- Carries a hand winch on top of a hoist's post.
- Datum: the middle of the top edge of the post's flat rear face.
- Post: two rear flanges, each 22 to 89 mm off centre, with holes for 3/8 in bolts 73 mm off centre, 40 and 100 mm down.
- Winch: its flat foot rises 20 degrees towards the rear. The foot's plane cuts the plane of the post's rear face 44 mm above the datum. Measured up the slope from there, its 3/8 in bolts are at 63 mm on the centre line and at 124 mm, 33 mm either side. The foot is 113 mm wide and ends at 140 mm.
- Load: the rope pulls the winch straight down with 2.1 kN, 58 mm in front of the rear face. The user's hand adds up to 250 N.
- Keep clear of the post lower than 130 mm down.
- Outdoors by fresh water. 500 a year.

The rope tips the winch forwards, so the upright leg bends just above its bolts. One folded plate joins the two faces without a weld at that place.

It is 12.7 mm 5052, laser-cut and bent once through 70 degrees, which leaves the seat rising at 20. The inside radius is 25.4 mm, twice the thickness, so the bend doesn't crack. The pull gives 2,100 N × 65 mm / 4,785 mm³ = 29 MPa in the leg. Half the thickness would bring that above 100 MPa and let the winch nod about eight times as far, before the hand's push is counted.

The leg is 178 mm wide, as wide as the flanges it bolts to, and ends 16 mm below the lower bolts. The seat narrows to 120 mm at its end, just wider than the winch's foot. All seven holes are 10.3 mm and far enough from the bend to be cut flat.

CAD program (OpenSCAD, mm):

```openscad
// Winch bracket. Its origin is 44 mm above the brief's datum, where the plane of the winch's foot cuts the plane of the post's rear face; x points forwards, z up.

$fn = 96;

IN = 25.4;
PLATE = 6.35;
SMALL_HOLE = 10.3;
POST_L = 81 * IN;
FLANGE_OUT = 89;
POST_TOP = PLATE + POST_L;
BRACKET_BOLTS = [for (y = [-73, 73], drop = [40, 100]) [y, POST_TOP - drop]];
// the bracket's corner, its slope, the drum behind that corner
SEAT_Z = 2108;
SEAT_SLOPE = 20;
SEAT_SET = 9;
BRACKET_W = 2 * FLANGE_OUT;
BRACKET_TIP_W = 120;
BRACKET_FOOT = POST_TOP - 116;
BRACKET_T = IN / 2;
BRACKET_R = IN;
WINCH_TAIL = -131;
WINCH_BOLTS = [[-54, 0], [-115, -33], [-115, 33]];  // three-bolt winch foot, 3/8 in

bend = 90 - SEAT_SLOPE;
setback = (BRACKET_T + BRACKET_R) * tan(bend / 2);
reach = SEAT_SET - WINCH_TAIL - setback;
eps = 0.01;

// Gives the [x, z] point at a radius and an angle about the axis of the bend.
function on_bend(radius, angle) = [
    radius * cos(angle) - BRACKET_T - BRACKET_R,
    radius * sin(angle) - setback
];

// leg, bend and seat, drawn from the side
module side_profile() {
    steps = ceil($fn * bend / 360);
    to_tip = reach * [-sin(bend), cos(bend)];
    polygon(concat(
        [[0, BRACKET_FOOT - SEAT_Z]],
        [for (i = [0:steps]) on_bend(BRACKET_R + BRACKET_T, bend * i / steps)],
        [on_bend(BRACKET_R + BRACKET_T, bend) + to_tip,
         on_bend(BRACKET_R, bend) + to_tip],
        [for (i = [0:steps]) on_bend(BRACKET_R, bend * (1 - i / steps))],
        [[-BRACKET_T, BRACKET_FOOT - SEAT_Z]]
    ));
}

module leg_holes() {
    for (p = BRACKET_BOLTS)
        translate([-BRACKET_T - eps, p[0], p[1] - SEAT_Z])
            rotate([0, 90, 0])
                cylinder(d = SMALL_HOLE, h = BRACKET_T + 2 * eps);
}

// Puts children on the underside of the seat: x across it, y towards its tip.
module seat_plane() {
    seat = on_bend(BRACKET_R, bend);
    translate([seat[0], 0, seat[1]])
        rotate([0, SEAT_SLOPE, 0])
            rotate([0, 0, 90])
                children();
}

// waste beside the sloping seat, which is tapered towards its tip
module seat_taper() {
    taper = (BRACKET_W - BRACKET_TIP_W) / 2 / reach;
    for (side = [0, 1])
        mirror([side, 0])
            polygon([
                [BRACKET_W / 2 + taper * eps, -eps],
                [BRACKET_W / 2 + eps, reach + eps],
                [BRACKET_TIP_W / 2 - taper * eps, reach + eps]
            ]);
}

module seat_holes() {
    for (p = WINCH_BOLTS)
        translate([p[1], SEAT_SET - p[0] - setback])
            circle(d = SMALL_HOLE);
}

difference() {
    rotate([90, 0, 0])
        linear_extrude(height = BRACKET_W, center = true)
            side_profile();
    leg_holes();
    seat_plane()
        translate([0, 0, -eps])
            linear_extrude(height = BRACKET_T + 2 * eps) {
                seat_taper();
                seat_holes();
            }
}
```
